- Stops a wheelchair's folding footplate from shifting sideways on its hinge.
- The hinge rod is 12 mm in diameter.
- On the rod, a fixed bracket and the footplate's outer cheek face each other 17 mm apart.
- The footplate turns through 90 degrees and must stay free.
- With the footplate down, its deck ends 18 mm ahead of the rod's axis and 16 above it; it swings round this part.
- Only sideways pushes from a foot arrive here, say 300 N; the rider's weight goes elsewhere.
- Wet shoes, grit; 800 a year.

A loose length of tube on the rod is enough, since it only has to fill a gap and take a push on its ends.

I saw it from 18 x 2.5 mm S235 tube and powder-coat it. The 13 mm bore leaves 1 mm over the rod, room for coating and some dirt. At 9 mm radius it keeps 15 mm from the deck's edge as the footplate swings round.

The length is 16.5 mm. The remaining 0.5 mm lets the footplate turn freely and absorbs the saw's scatter, so the ends need no facing. The end face is 122 mm², and 300 N presses it with 2.5 MPa.

CAD program (build123d, mm):

```python
"""Foot spacer."""

from functools import cache
from build123d import *

PLATE, GAP = 8, 1
LAYER = PLATE + GAP
ROD_Y, SUPPORT_Y, INNER_LINK_Y, OUTER_LINK_Y, FRONT_LEVER_Y, RAIL_Y = (122 + k * LAYER for k in range(6))
SUPPORT_FACE = SUPPORT_Y + PLATE
DECK_SHEET = 4
DECK_Y = (3, 168)


def disc(d):
    return Face(Wire.make_circle(d / 2))


def stock(section, length, wall=0, cuts=()):
    """A sawn length of bar or tube along z."""
    with BuildPart() as part:
        with BuildSketch():
            add(section)
            if wall:
                offset(amount=-wall, mode=Mode.SUBTRACT)
        extrude(amount=length)
        for cut in cuts:
            add(cut, mode=Mode.SUBTRACT)
    return part.part


@cache
def make_spacer(d, wall, length):
    return stock(disc(d), length, wall)


@cache
def make_foot_spacer():
    return make_spacer(18, 2.5, DECK_Y[1] - DECK_SHEET - SUPPORT_FACE - PLATE - 0.5)


result = make_foot_spacer()
```
